The front of a racing quadcopter needs a soft piece that holds the camera and takes knocks from gates. The datum is midway between the two front standoffs, on the lower plate's upper face, in mm.

1. The standoffs are 5 in diameter, at 15.3 to each side. The plates above and below are 30.2 apart and must not clamp this piece.
2. The camera is 19 square and 11 deep, with a lens 14 in diameter and 7 long. It looks forward, 45 degrees up, with the lens's front 12 ahead of the datum and 23.1 up.
3. It has an M2 thread in each side, 9.4 behind the lens's front. A driver must reach both screws.
4. The camera goes in from behind, and its cable leaves that way.
5. The maker's printers can't take flexible plastics.
6. 500 are needed a year.

I make this in TPU, which gives in a crash and springs back. Flexible printing is ruled out, so it is moulded, with the halves parting along the standoffs.

The camera's bay opens to the rear and is 19.2 mm wide at the front, growing with 0.6 degrees of draft. The lens looks out through a 14.4 mm window in a face that slopes at the same 45 degrees.

At each side an upper and a lower ear slide over the standoff. Their bores narrow toward the middle, to 4.9 mm at the tightest, so they grip by up to 0.1 mm. Between the ears a scoop opens outward and aft. It lets the driver in from the side and leaves a wall of 1.6 mm between the screw's head and the camera.

The piece is 29.9 mm high in a 30.2 mm gap, so the plates never squeeze it.

The ears' bores are 11 mm deep, because the lower ears are up to 10.4 mm high on the inner side. Bores of 10 mm would leave a lip there, up to 0.4 mm thick, that juts some 0.7 mm into each standoff's way. The upper ears are shorter, so the same depth runs through them too.

CAD program (FreeCAD, mm):

```python
"""Nose. It points to -y, with z up; the brief's datum is at (0, -48, 5.9)."""

import math
import FreeCAD as App
import Part
from FreeCAD import Vector

M2_CLEAR = 2.2
PLATE = 1.9
STANDOFF_D = 5
STANDOFF_LENGTH = 30
NIP = 0.2  # the arms' roots are this much (0.05 to 0.35) higher than the standoffs, so that the plates always clamp them
BELLY_Z = 4  # underside of the bottom plate
DECK_Z = BELLY_Z + PLATE
ROOF_Z = DECK_Z + STANDOFF_LENGTH + NIP  # underside of the top plate
FRONT_POST = (15.3, -48)
CAMERA_TILT, LENS_AT, LENS_D, LENS_LENGTH = 45, (-60, 29), 14, 7
CAMERA_SIZE = 19
CAMERA_SCREW = 9.4
DRAFT = 0.6
SLOPE = math.tan(math.radians(DRAFT))
GRIP = 0.1  # a seat is this much tight where it is narrowest
SOFT_GAP = 0.3  # the piece ends this far under the upper plate, so that the plates don't clamp it
SOFT_TOP = ROOF_Z - SOFT_GAP
NOSE_SLEEVE_R, NOSE_BACK, NOSE_CHEEK, NOSE_EAR = 4, -42, 11.3, 11  # the last is the depth of the ears' bores; the lower ears are up to 10.4 high
NOSE_SIDE = [(-55.5, DECK_Z + 0.1, 0), (-64.6, 15, 5), (-66.2, 22.8, 4), (-53.2, SOFT_TOP - 0.1, 7)]  # y, z, corner radius
NOSE_ROWS = [(DECK_Z - 1, 8.4, 12.4), (21, 10, 12.4), (ROOF_Z + 1, 7.8, 10.9)]  # z; half width at the tip and at the cheek
NOSE_BAY = [(NOSE_BACK + 1, 4.8), (-49.9, 5), (-62.1, 17.2), (-58, 21.5), (-58, 25.5), (-51.5, 32.6), (NOSE_BACK + 1, 33)]  # y, z
NOSE_TIP_Y, NOSE_CHEEK_Y, SCOOP_R, SCOOP_SPREAD, LENS_PLAY, LENS_BEVEL = -66.5, -58, (4.5, 10), 5, 0.2, 0.7


def both_sides(x, y):
    return [(-x, y), (x, y)]


CAMERA = App.Placement(Vector(0, *LENS_AT), App.Rotation(Vector(1, 0, 0), 90 - CAMERA_TILT))  # z looks out through the lens


def polygon(points):
    """A flat face with these corners."""
    return Part.Face(Part.makePolygon(points + points[:1]))


def rounded(corners, x):
    """A face square to the x axis, at x, through (y, z, corner radius)."""
    points = [Vector(x, y, z) for y, z, _ in corners]
    bends = []
    for i, (_, _, r) in enumerate(corners):
        p = points[i]
        u = (points[i - 1] - p).normalize()
        v = (points[(i + 1) % len(points)] - p).normalize()
        half = u.getAngle(v) / 2
        if r:
            setback = r / math.tan(half)
            middle = p + (u + v).normalize() * (r / math.sin(half) - r)
            bends.append((p + u * setback, middle, p + v * setback))
        else:
            bends.append((p, None, p))
    edges = []
    for i, (start, middle, end) in enumerate(bends):
        edges.append(Part.LineSegment(bends[i - 1][2], start).toShape())
        if middle is not None:
            edges.append(Part.Arc(start, middle, end).toShape())
    return Part.Face(Part.Wire(edges))


def nose_hollows():
    """What opens to the rear: the camera's bay, and a scoop round each of its screws, in which the standoff shows."""
    screw, a = CAMERA.multVec(Vector(0, 0, -CAMERA_SCREW)), math.radians(SCOOP_SPREAD)
    reach, half = NOSE_BACK + 1 - screw.y, CAMERA_SIZE / 2 + 0.05
    wide = half + SLOPE * (NOSE_BACK + 2 - NOSE_TIP_Y)
    bay = polygon([Vector(-CAMERA_SIZE, y, z) for y, z in NOSE_BAY]).extrude(Vector(2 * CAMERA_SIZE, 0, 0))
    wedge = polygon([
        Vector(half, NOSE_TIP_Y, 0),
        Vector(wide, NOSE_BACK + 2, 0),
        Vector(-wide, NOSE_BACK + 2, 0),
        Vector(-half, NOSE_TIP_Y, 0),
    ]).extrude(Vector(0, 0, ROOF_Z))
    bay = bay.common(wedge)

    sections = []
    for x, r in zip((NOSE_CHEEK, FRONT_POST[0] + NOSE_SLEEVE_R + 0.5), SCOOP_R):
        y, z = -r * math.sin(a), r * math.cos(a)
        end = z + (reach - y) * math.tan(a)
        arc = Part.Arc(Vector(0, y, z), Vector(0, -r, 0), Vector(0, y, -z)).toShape()
        lines = Part.makePolygon([Vector(0, y, -z), Vector(0, reach, -end), Vector(0, reach, end), Vector(0, y, z)])
        section = Part.Wire([arc] + lines.Edges)
        section.Placement = App.Placement(Vector(x, screw.y, screw.z), App.Rotation(Vector(0, 0, 1), DRAFT))
        sections.append(section)
    scoop = Part.makeLoft(sections, True)
    return [bay, scoop, scoop.mirror(Vector(0, 0, 0), Vector(1, 0, 0))]


def nose_bores(beyond):
    """The lens window, the ears' bores and the screw holes, each run on that far outside."""
    lens, post = LENS_D / 2 + LENS_PLAY, (STANDOFF_D - GRIP) / 2
    window = [(lens, -LENS_LENGTH - 1), (lens + SLOPE * LENS_LENGTH, -LENS_BEVEL), (lens + LENS_BEVEL + 0.3, 0.3)]
    ear = [(post, -NOSE_EAR), (post + SLOPE * NOSE_EAR, -0.5), (post + 0.6, 0)]
    places = [(CAMERA, window)]
    for x, y in both_sides(*FRONT_POST):
        for z, turn in ((SOFT_TOP, 0), (DECK_Z, 180)):
            places.append((App.Placement(Vector(x, y, z), App.Rotation(Vector(1, 0, 0), turn)), ear))
    bores = []
    for place, profile in places:
        start, (r, end) = profile[0][1], profile[-1]
        outline = [(0, start)] + profile + [(r, end + beyond), (0, end + beyond)]
        bore = polygon([Vector(x, 0, z) for x, z in outline]).revolve(Vector(0, 0, 0), Vector(0, 0, 1), 360)
        bore.Placement = place
        bores.append(bore)

    screw, start = CAMERA.multVec(Vector(0, 0, -CAMERA_SCREW)), CAMERA_SIZE / 2 - 1
    for side in (-1, 1):
        bores.append(Part.makeCylinder(M2_CLEAR / 2, NOSE_CHEEK + beyond - start,
                                       Vector(side * start, screw.y, screw.z), Vector(side, 0, 0)))
    return bores


px, py = FRONT_POST
r = NOSE_SLEEVE_R
rows = []
for z, tip, cheek in NOSE_ROWS:
    half = [
        (tip, NOSE_TIP_Y),
        (cheek, NOSE_CHEEK_Y),
        (px + 0.8 * r, py - 0.6 * r),
        (px + r, py),
        (px + 0.5 * r, py + 0.866 * r),
        (NOSE_CHEEK, NOSE_BACK),
    ]
    right = [Vector(x, y, z) for x, y in half]
    left = [Vector(-x, y, z) for x, y in half]
    rows.append(Part.Wire([
        Part.LineSegment(left[0], right[0]).toShape(),
        Part.Arc(right[0], right[1], right[2]).toShape(),
        Part.Arc(right[2], right[3], right[4]).toShape(),
        Part.LineSegment(right[4], right[5]).toShape(),
        Part.LineSegment(right[5], left[5]).toShape(),
        Part.LineSegment(left[5], left[4]).toShape(),
        Part.Arc(left[4], left[3], left[2]).toShape(),
        Part.Arc(left[2], left[1], left[0]).toShape(),
    ]))
nose = Part.makeLoft(rows, True)

# chin, face and brow
side_view = rounded(NOSE_SIDE + [(py, SOFT_TOP, 0), (NOSE_BACK + 1, SOFT_TOP - 0.1, 0), (NOSE_BACK + 1, DECK_Z + 0.1, 0), (py, DECK_Z, 0)], -2 * px)
nose = nose.common(side_view.extrude(Vector(4 * px, 0, 0)))
nose = nose.cut(nose_hollows())
nose = nose.cut(nose_bores(1))

result = nose
Part.show(result)
```
